We need a coupler that lets a lattice truss be pinned on site to a flat plate. Take the plate's face as datum. The truss ends in a socket whose face must sit 25 mm above it: outside 50.8 mm, mouth 29 mm, tapering by 1 in 8 on diameter, 42 mm deep. A taper pin, 1:20 and 12.5 mm thick at the axis, crosses the socket 20 mm behind its face and must pull the joint tight. The plates are 9.5 or 15.9 mm thick and can be reached from behind. The pin's direction must match the socket's every time, within the pin's play. The pull is up to 8 kN and the push up to 10 kN, outdoors in wet mortar. 130 a year.

The joint has to come apart on site but never rattle, so I turn a cone 40 mm long and 0.1 mm under the socket's size, on a 50.8 × 25 mm collar that seats on the socket's face. The pin's hole is 0.4 mm wider than the pin and sits 19.8 mm from that face, 0.2 mm nearer than the socket's. Driving the pin therefore draws the faces together.

The weakest section is the cone at that hole, about 220 mm²: 8,000 / 220 = 36 MPa, easy for C45. From below, an M12 thread 24 mm deep takes a screw through the plate. One screw would let the piece turn, so two 6 mm dowels, 32 mm apart, set the direction of the hole. Their holes are reamed 0.02 mm under size to hold them. One stands 17 mm from the axis and the other 15 mm, and I ask the plates' designer for holes at the same distances. With both at 17 mm, the piece would also go on half a turn round; its hole would then taper against the pin, which would stick about 18 mm short of home. With one at 15 mm, the thread of a piece turned round stands 2 mm off the screw's hole, and the screw can't start. The taper is bored in a third set-up, and zinc keeps off the wet.

CAD program (FreeCAD, mm):

```python
"""Bolted spigot. Two dowels place it, and turn its hole to the socket's. z = 0 is the collar's seat for the socket; the plate's face is z = -25."""

import FreeCAD as App
import Part
from FreeCAD import Vector

PITCH = {3: 0.5, 4: 0.7, 5: 0.8, 6: 1, 8: 1.25, 10: 1.5, 12: 1.75, 16: 2, 24: 3}
CHORD_D = 50.8
CONE_D, CONE_L, CONE_TAPER = 29, 40, 0.125
FOOT_COLLAR, FOOT_THREAD, FOOT_DOWELS, FOOT_DOWEL = 25, 24, [(0, -17), (0, 15)], (6, 16, 10)  # the dowels' places, unequal so that the screw can't start half a turn round; their diameter, length and depth
PIN_D = 12.5
PIN_TAPER = 0.05
PIN_AT = 20
PIN_DRAW = 0.4
LEAD_IN = 0.6
DOWEL_PRESS = -0.02


def frame_at(origin, z):
    """The place whose z axis points along z."""
    return App.Placement(Vector(*origin), App.Rotation(Vector(0, 0, 1), Vector(*z)))


def turned(profile):
    """A turned piece, from its half section (radius, z) revolved about Z."""
    points = [Vector(r, 0, z) for r, z in profile]
    half = Part.Face(Part.makePolygon(points + points[:1]))
    return half.revolve(Vector(0, 0, 0), Vector(0, 0, 1), 360)


def blind_hole(origin, into, d, depth):
    """A tapped hole at its major diameter, with the tap drill running on three pitches under it."""
    core, floor = (d - PITCH[d]) / 2, depth + 3 * PITCH[d]
    hole = turned([(0, 0), (d / 2, 0), (d / 2, depth), (core, depth), (core, floor), (0, floor + 0.6 * core)])
    return hole.transformed(frame_at(origin, into).toMatrix())


def dowel_hole(origin, into, d, depth):
    """Reamed to that depth, with its drill running on under it."""
    r, drill = d / 2, round(d - 0.2, 1) / 2
    hole = turned([(0, 0), (r + LEAD_IN, 0), (r, LEAD_IN), (r, depth), (drill, depth), (drill, depth + 2), (0, depth + 2 + 0.36 * drill)])
    return hole.transformed(frame_at(origin, into).toMatrix())


def cone_r(depth, play=0.0):
    return (CONE_D - CONE_TAPER * depth - play) / 2


CONE = [(0, CONE_L), (cone_r(CONE_L, 0.1) - 1, CONE_L), (cone_r(CONE_L - 1, 0.1), CONE_L - 1), (cone_r(0, 0.1), 0), (CHORD_D / 2 - 0.5, 0), (CHORD_D / 2, -0.5)]
FOOT_SPIGOT = [*CONE, (CHORD_D / 2, 0.5 - FOOT_COLLAR), (CHORD_D / 2 - 0.5, -FOOT_COLLAR), (0, -FOOT_COLLAR)]


def pin_r(along, play=0.0):
    """The taper, 1:20, that far from the chord's axis toward its thick end."""
    return (PIN_D + PIN_TAPER * along + play) / 2


SPIGOT_HOLE = (PIN_AT - PIN_DRAW / 2, PIN_DRAW)


def taper_bored(profile, z, play):
    """A coupler whose hole for the pin is widest on +X."""
    bore = Part.makeCone(pin_r(-CHORD_D, play), pin_r(CHORD_D, play), 2 * CHORD_D, Vector(-CHORD_D, 0, z), Vector(1, 0, 0))
    return turned(profile).cut(bore)


spigot = taper_bored(FOOT_SPIGOT, *SPIGOT_HOLE)
spigot = spigot.cut(blind_hole((0, 0, -FOOT_COLLAR), (0, 0, 1), 12, FOOT_THREAD))
for x, y in FOOT_DOWELS:
    spigot = spigot.cut(dowel_hole((x, y, -FOOT_COLLAR), (0, 0, 1), FOOT_DOWEL[0] + DOWEL_PRESS, FOOT_DOWEL[2]))

result = spigot
Part.show(result)
```
